Each corner of an 8-inch quadcopter has one arm that carries a motor. Take the motor axis as datum, u outward along the arm and v across it, in mm.

- Motor: four M3 screws on a 16 or 19 circle, with a 7.5 opening under the shaft.
- Root: held between two flat plates whose outer edges lie at u = −115.5 (upper) and −116.5 (lower). M3 screws pass at (−123, 0) and (−147.5, 0).
- A third M3 screw at (−160.5, 8.3) lies on the aircraft's centre line, which runs at 54.5° to u. The opposite arm, a mirror image, shares this screw.
- Keep clear of a 5.7 screw head at (−157.8, −14.2).
- Thrust 22 N upward, with at most 1 mm of rise at the motor; a 100 N knock at the tip.
- At most 30 beyond the motor axis, and 35 g.
- One spare must fit any corner and slide out sideways with the third screw still in place.

8,000 a year.

Stiffness decides the section. Over the free 115.5 mm, a strip 17.5 × 6 mm in carbon-epoxy (50 GPa) rises 22 × 115.5³/(3 × 50,000 × 315) = 0.72 mm. At 5 mm thick it would rise 1.24 mm. The knock gives about 157 MPa through the outer screw hole, against a strength near 600 MPa. The arm weighs about 30 g.

The root widens towards the centre line and stops 0.15 mm short of it, with half a hole for the shared screw. That open half lets the arm slide out past the screw once it is slackened. The piece is flat, so turning it over makes the opposite hand.

At the motor the strip flares to a pad 27.6 mm wide. Four short diagonal slots take both screw circles round an 8.5 mm shaft hole. A rounded triangular window lightens the tip, which ends 25 mm past the axis.

Drilling and routing from sheet takes one set-up and no mould. Tumbling rounds the edges where the motor wires lie.

The part in build123d (millimetres):

```python
"""Arm."""

import math
from build123d import *

ARM_T = 6
LEAD_IN = 0.3  # in the two whole screw holes of the root, on the face that is cut from; from the other, a screw's point leads it in
M3_HOLE = 3.2
MOTOR_DIAGONAL, MOTOR_Y = 360, 118.5
MOTOR_X = math.sqrt((MOTOR_DIAGONAL / 2) ** 2 - MOTOR_Y**2)
ARM_ANGLE = 35.5  # from the cross axis
ARM_W = 17.5
NECK_U, NECK_R = -11.5, 12
SHOULDER_U, SHOULDER_R = 0.5, 12
TIP_U, TIP_R, TIP_ANGLE = 25, 6, 25
SHAFT_HOLE = 8.5
MOTOR_CIRCLES = (16, 19)  # the slots take four M3 screws on either standard motor circle
WINDOW_U, WINDOW_W, WINDOW_APEX, WINDOW_R = 9.5, 12.5, 23, 2.5
EAR_SCREW_U, POST_SCREW_U = -123, -147.5  # a middle post's screw passes through the arm
ROOT_Y, ROOT_R = (20.5, 40), 7  # the two edges of the root that end on the centre line
ROOT_GAP = 0.3  # between the ends of a left and a right arm
ROOT_CORNER_R = 1
CENTRE_SCREW_Y = 32  # on the centre line, between a left and a right arm
WAIST_X = 21.5
WAIST_Y = 18
EAR_REACH = 7.5  # of the main plate beyond the ear screw


def from_arm(u, v=0):
    """Where a point of the rear left arm lies on the plates."""
    p = Vector(u, v).rotate(Axis.Z, ARM_ANGLE)
    return MOTOR_X + p.X, MOTOR_Y + p.Y


def to_arm(x, y):
    """Where a point of the plates lies on the rear left arm."""
    p = Vector(x - MOTOR_X, y - MOTOR_Y).rotate(Axis.Z, -ARM_ANGLE)
    return p.X, p.Y


def arm_edge_at(y, v):
    """The point at which the arm's edge v reaches y on the plates."""
    return from_arm((y - from_arm(0, v)[1]) / math.sin(math.radians(ARM_ANGLE)), v)


def flipped(corners):
    """The same corners on the other side of the x axis, in the order of the outline."""
    return [(x, -y, r) for x, y, r in reversed(corners)]


def rounded_polygon(corners):
    """A face through corners (x, y, radius), each rounded to its own radius."""
    with BuildSketch(mode=Mode.PRIVATE) as face:
        Polygon(*[(x, y) for x, y, _ in corners], align=None)
        for x, y, radius in corners:
            if radius:
                fillet(face.vertices().sort_by_distance((x, y, 0))[0], radius)
    return face.sketch


def mouths(piece):
    """The upper rims of the holes made last."""
    return piece.edges(Select.LAST).filter_by(GeomType.CIRCLE).group_by(Axis.Z)[-1]


EAR_CORNER = from_arm(EAR_SCREW_U + EAR_REACH, -ARM_W / 2)


def ear_flank_at(y):
    """The point at y on the line from waist to ear, which main plate and arm share."""
    return WAIST_X + (EAR_CORNER[0] - WAIST_X) * (y - WAIST_Y) / (EAR_CORNER[1] - WAIST_Y), y


half, slope = ARM_W / 2, math.radians(TIP_ANGLE)
apex_u = TIP_U - TIP_R + TIP_R / math.sin(slope)
pad_side = [(NECK_U, -half, NECK_R), (SHOULDER_U, (SHOULDER_U - apex_u) * math.tan(slope), SHOULDER_R)]
with BuildPart() as arm:
    with BuildSketch():
        add(rounded_polygon([
            (*to_arm(ROOT_GAP / 2, ROOT_Y[0]), ROOT_CORNER_R),
            (*to_arm(*ear_flank_at(ROOT_Y[0])), ROOT_R),
            (*to_arm(*EAR_CORNER), NECK_R),
            *pad_side,
            (apex_u, 0, TIP_R),
            *flipped(pad_side),
            (*to_arm(*arm_edge_at(ROOT_Y[1], half)), ROOT_R),
            (*to_arm(ROOT_GAP / 2, ROOT_Y[1]), ROOT_CORNER_R),
        ]))
        # Two arms share the centre screw, each by half a hole. An arm slides out sideways with its own two screws out
        # and the centre screw slackened half a turn; all three are tightened again on the new arm
        with Locations(to_arm(0, CENTRE_SCREW_Y)):
            Circle(M3_HOLE / 2, mode=Mode.SUBTRACT)
        Circle(SHAFT_HOLE / 2, mode=Mode.SUBTRACT)
        with PolarLocations(sum(MOTOR_CIRCLES) / 4, 4, start_angle=45):
            SlotCenterToCenter((MOTOR_CIRCLES[1] - MOTOR_CIRCLES[0]) / 2, M3_HOLE, mode=Mode.SUBTRACT)
        add(rounded_polygon([(WINDOW_U, -WINDOW_W / 2, WINDOW_R), (WINDOW_APEX, 0, WINDOW_R), (WINDOW_U, WINDOW_W / 2, WINDOW_R)]), mode=Mode.SUBTRACT)
    extrude(amount=ARM_T)
    with Locations((EAR_SCREW_U, 0), (POST_SCREW_U, 0)):
        Hole(M3_HOLE / 2)
    chamfer(mouths(arm), LEAD_IN)

result = arm.part
```
